Turning a robot's tool flange from a motor at the elbow takes a long shaft inside a rotating tube. Positions are from the outer face of its spur gear.

- Spur gear: 12 mm bore, 0 to 24 mm. Bevel gear: 12 mm bore, 868 to 881 mm, with a 0.5 mm shim behind it. Both are pressed on, with keys 4 × 4 × 10, and held by M5 end screws with washers.
- Bearing 17 × 26 × 5 at 24 mm, pressed on the shaft.
- Beside it a spring, bore 21, and a washer, bore 20, up to 35 mm.
- Bearing 15 × 28 × 7 at 860.5 mm, sliding on the shaft and clamped endwise.
- Bores round the shaft: 24 mm from 35 to 806 mm, then 18 mm.
- 15 N m at peak, reversing; 1,740 rpm; a reduction of 29 follows.
- No bearing fits between the ends.
- 1,500 a year.

Whirling and twist set the diameter. At 20 mm over a span of 838 mm the shaft whirls near 3,450 rpm, twice its speed. It twists by about 0.6° at peak torque, which the reduction turns into little more than 1 minute of arc. At 12 mm throughout, it would twist about seven times as far. The 24 mm bore leaves 2 mm all round.

Bright C45 bar needs turning only at the ends. It drops to 19 mm under spring and washer, and to 17 mm where the bore narrows to 18. That 17 mm part ends in the shoulder against which the second bearing is clamped.

The gear seats are 12.02 mm, a press fit. Each shaft end stops 0.5 mm inside its gear, so the washer pulls on the gear and not on the shaft. Keyseat and M5 thread leave 1 mm between them, and about 100 MPa at peak torque.

The part in build123d (millimetres):

```python
"""Drive shaft, along z. The outer face of its spur gear, from which positions are given, lies at z = 128."""

import math
from collections import namedtuple
from build123d import *

Holes = namedtuple("Holes", "name face spots d depth kind sink", defaults=("drill", None))  # sink: (d, height) cleared above the face
Seat = namedtuple("Seat", "name face d height free lead", defaults=(0, 0))  # round; free: open in its middle; lead: chamfer of a fit
Flat = namedtuple("Flat", "name face length width height")  # a milled face, with round corners
Recess = namedtuple("Recess", "name face d height")  # round, behind a narrower bore
Keyseat = namedtuple("Keyseat", "width height depth start end")  # a parallel key on a shaft's +x side
Bearing = namedtuple("Bearing", "name bore outer width")
Spur = namedtuple("Spur", "module teeth start end")
WAYS = {"+X": ((1, 0, 0), (0, 1, 0)), "-X": ((-1, 0, 0), (0, 1, 0)), "+Y": ((0, 1, 0), (1, 0, 0)),
        "-Y": ((0, -1, 0), (1, 0, 0)), "+Z": ((0, 0, 1), (1, 0, 0)), "-Z": ((0, 0, -1), (1, 0, 0))}


def facing(way, x=0, y=0, z=0):
    return Plane((x, y, z), x_dir=WAYS[way][1], z_dir=WAYS[way][0])


def oblong(u0, u1, v0, v1, radius=0):
    return [(u0, v0, radius), (u1, v0, radius), (u1, v1, radius), (u0, v1, radius)]


CENTRE = [(0, 0)]
FOREARM = 1025
LEAD = 0.5  # lead-in chamfer
PRESS, TIGHT, FREE_FIT = 0.02, 0.012, 0.01  # added to a shaft under a gear and under a pressed bearing, and taken off it under a bearing that slides
MILL_CORNER = 11
B6803, B6902 = Bearing("6803", 17, 26, 5), Bearing("6902", 15, 28, 7)
SEAL_T = 4
WRIST_GEARS = {"R": Spur(1.5, 68, 174, 188), "B": Spur(1.5, 68, 150, 164), "T": Spur(1.5, 68, 128, 142)}
STUB = 12
STUB_SCREW = 5
STUB_TAP = 11
T_FRONT = 16
T_BACK = 29.5
B_SHANK_END = 89
DRIVE_TUBE_START = 146
DRIVE_SHAFT_D = 20
SHAFT_BEARING_AT = DRIVE_TUBE_START + SEAL_T + 2
SPRING_FITTED = 5
SPRING_SEAT = (20, B6803.outer, 1)
SPRING_NECK = 19
SPRING_AT = SHAFT_BEARING_AT + B6803.width
SPRING_FLOOR = SPRING_AT + SPRING_FITTED + SPRING_SEAT[2]


def stub_key(start):
    return Keyseat(4, 4, 2.5, start, start + 10)  # DIN 6885 A 4x4x10


def flat_key(start):
    return Keyseat(6, 4, 2.2, start, start + 14)  # DIN 6885-3 6x4x14


def journal(bearing):
    return (bearing.bore + TIGHT) / 2


WRIST_KEYS = {"R": Keyseat(8, 7, 4, 176, 201), "B": flat_key(153), "T": stub_key(132)}
TUBE_SOCKET = FOREARM - B_SHANK_END - 2
SHAFT_START, SHAFT_END = WRIST_GEARS["T"].start + LEAD, FOREARM - T_FRONT - LEAD
DRIVE_SHAFT = [(0, SHAFT_START), ((STUB + PRESS) / 2, SHAFT_START, -LEAD), ((STUB + PRESS) / 2, SHAFT_BEARING_AT), (journal(B6803), SHAFT_BEARING_AT, -0.3), (journal(B6803), SPRING_AT),
               (SPRING_NECK / 2, SPRING_AT), (SPRING_NECK / 2, SPRING_FLOOR + 2), (DRIVE_SHAFT_D / 2, SPRING_FLOOR + 2), (DRIVE_SHAFT_D / 2, TUBE_SOCKET, -0.3), (8.5, TUBE_SOCKET),
               (8.5, FOREARM - T_BACK - B6902.width), ((B6902.bore - FREE_FIT) / 2, FOREARM - T_BACK - B6902.width), ((B6902.bore - FREE_FIT) / 2, FOREARM - T_BACK - 0.2, -0.3),
               ((STUB + PRESS) / 2, FOREARM - T_BACK - 0.2), ((STUB + PRESS) / 2, SHAFT_END, -LEAD), (0, SHAFT_END)]
DRIVE_SHAFT_KEYS = [WRIST_KEYS["T"], stub_key(FOREARM - T_BACK + 1.5)]


def end_holes(start, end):
    return [Holes("end screw", facing(way, z=z), CENTRE, STUB_SCREW, STUB_TAP, "tap") for way, z in (("-Z", start), ("+Z", end))]


def corners(points):
    """Each corner of an outline: one point if sharp, two if chamfered, three along its arc if round."""
    result = []
    for before, here, after in zip(points[-1:] + points[:-1], points, points[1:] + points[:1]):
        at, size = Vector(*here[:2]), here[2] if len(here) > 2 else 0
        back, on = (Vector(*before[:2]) - at).normalized(), (Vector(*after[:2]) - at).normalized()
        half = math.radians(back.get_angle(on)) / 2
        if size > 0:
            run = size / math.tan(half)
            result.append([at + back * run, at + (back + on).normalized() * (size / math.sin(half) - size), at + on * run])
        else:
            result.append([at - back * size, at - on * size] if size else [at])
    return result


def outline(points):
    sides, around = [], corners(points)
    for corner, following in zip(around, around[1:] + around[:1]):
        if len(corner) > 1:
            sides.append(Edge.make_three_point_arc(*corner) if len(corner) == 3 else Edge.make_line(*corner))
        if (following[0] - corner[-1]).length > 1e-6:
            sides.append(Edge.make_line(corner[-1], following[0]))
    face = Face(Wire(sides))
    return face if face.normal_at().Z > 0 else -face


def turned(points, on=Plane.XY):
    """An outline of (radius, height), revolved about the plane's z."""
    return on * Solid.revolve(Plane.XZ * outline(points), 360, Axis.Z)


def prism(points, on, height):
    return on * Solid.extrude(outline(points), (0, 0, height))


def rod(d, start, end, on=Plane.XY, spot=(0, 0)):
    return on * Solid.make_cylinder(d / 2, abs(end - start), Plane((*spot, min(start, end))))


def cutters(cut):
    """The solids that a machined feature takes away."""
    if isinstance(cut, Flat):
        return [prism(oblong(-cut.length / 2, cut.length / 2, -cut.width / 2, cut.width / 2, MILL_CORNER), cut.face, cut.height)]
    if isinstance(cut, Recess):
        return [rod(cut.d, 0, cut.height, cut.face)]
    if isinstance(cut, Seat):
        r = cut.d / 2
        rim = [(r, cut.height - cut.lead), (r + cut.lead, cut.height)] if cut.lead else [(r, cut.height)]
        return [turned([(0, 0), (r, 0), *rim[cut.height == cut.lead:], (0, cut.height)], cut.face)]
    top = [(cut.sink[0] / 2, 0), (cut.sink[0] / 2, cut.sink[1]), (0, cut.sink[1])] if cut.sink else [(cut.d / 2, 0.5), (0, 0.5)]
    point = 0.3 * cut.d if cut.kind == "dimple" else 0
    hole = turned([(0, -cut.depth - point), (cut.d / 2, -cut.depth), *([(cut.d / 2, 0)] if cut.sink else []), *top])
    return [cut.face * Pos(*spot) * hole for spot in cut.spots]


def remove(*solids):
    add(list(solids), mode=Mode.SUBTRACT)


def machine(cuts):
    """Faces and seats one after another, then all holes."""
    for cut in cuts:
        if not isinstance(cut, Holes):
            remove(*cutters(cut))
    remove(*[solid for cut in cuts if isinstance(cut, Holes) for solid in cutters(cut)])


def key_body(key, shaft, proud=0):
    """A round-ended key in its seat, or with proud the seat itself."""
    seat = oblong(-key.width / 2, key.width / 2, key.start, key.end, key.width / 2)
    return prism(seat, facing("+X", shaft / 2 - key.depth), key.depth + proud if proud else key.height)


def span(points):
    return min(p[1] for p in points), max(p[1] for p in points)


points = DRIVE_SHAFT
keys = DRIVE_SHAFT_KEYS

with BuildPart() as part:
    add(turned(points))
    remove(*[key_body(key, STUB, 1) for key in keys])
    machine(end_holes(*span(points)))

result = part.part
```
